Between a ball screw's small shoulder and its first bearing there has to be a piece that passes on the screw's thrust.

Datum: the shoulder's face.
- Screw: 12 mm in diameter up to the datum, then a 10 mm journal.
- The bearing's inner ring begins at 4 mm; it is 10 mm inside and 16 mm outside. Nothing may touch the seal or outer ring.
- A fixed throat of 18.5 mm surrounds the place.
- Loads: 4 kN of clamping from the locknut, plus 2,100 N of thrust in work, or about 4 kN if the drive fails and runs the piston into its front bumper at full speed.
- It turns with the screw at 3,000 rpm, in grease.
- 400 a year.

The screw's shoulder is only 1 mm high, too little for a bearing ring with a rounded edge. A plain steel ring widens it.

It is 15 mm outside, which covers most of the inner ring's face, stays inside its 16 mm and clears the throat by 1.75 mm. The bore is 10.05 mm, a slip fit on the journal. Its edges are broken by only 0.1 mm, because the contact with the screw is the narrow one: from 10.25 to 12 mm there are 31 mm². Clamp and thrust together give 6,100/31, about 200 MPa, in work, and 8,000/31, about 260 MPa, when the piston hits its bumper. Drawn free-cutting steel, which yields at 375 MPa or more, bears both.

The ring is turned from bar and faced at both ends to 4 mm. The faces have to be parallel, or the bearing is clamped askew.

The model, in OpenSCAD:

```openscad
// Spacer.

$fn = 96;

EDGE = 0.3;
JOURNAL_D = 10;
SPACER_D = 15;  // widens the screw's shoulder for the inner ring
SPACER_LEN = 4;

function pin_outline(d, start, end, edge = EDGE) = [
    [d / 2 - edge, start],
    [d / 2, start + edge],
    [d / 2, end - edge],
    [d / 2 - edge, end]
];

function bore_outline(d, start, end, edge = EDGE) = [
    [d / 2 + edge, end],
    [d / 2, end - edge],
    [d / 2, start + edge],
    [d / 2 + edge, start]
];

rotate_extrude()
    polygon(concat(
        pin_outline(SPACER_D, 0, SPACER_LEN),
        bore_outline(JOURNAL_D + 0.05, 0, SPACER_LEN, 0.1)
    ));
```
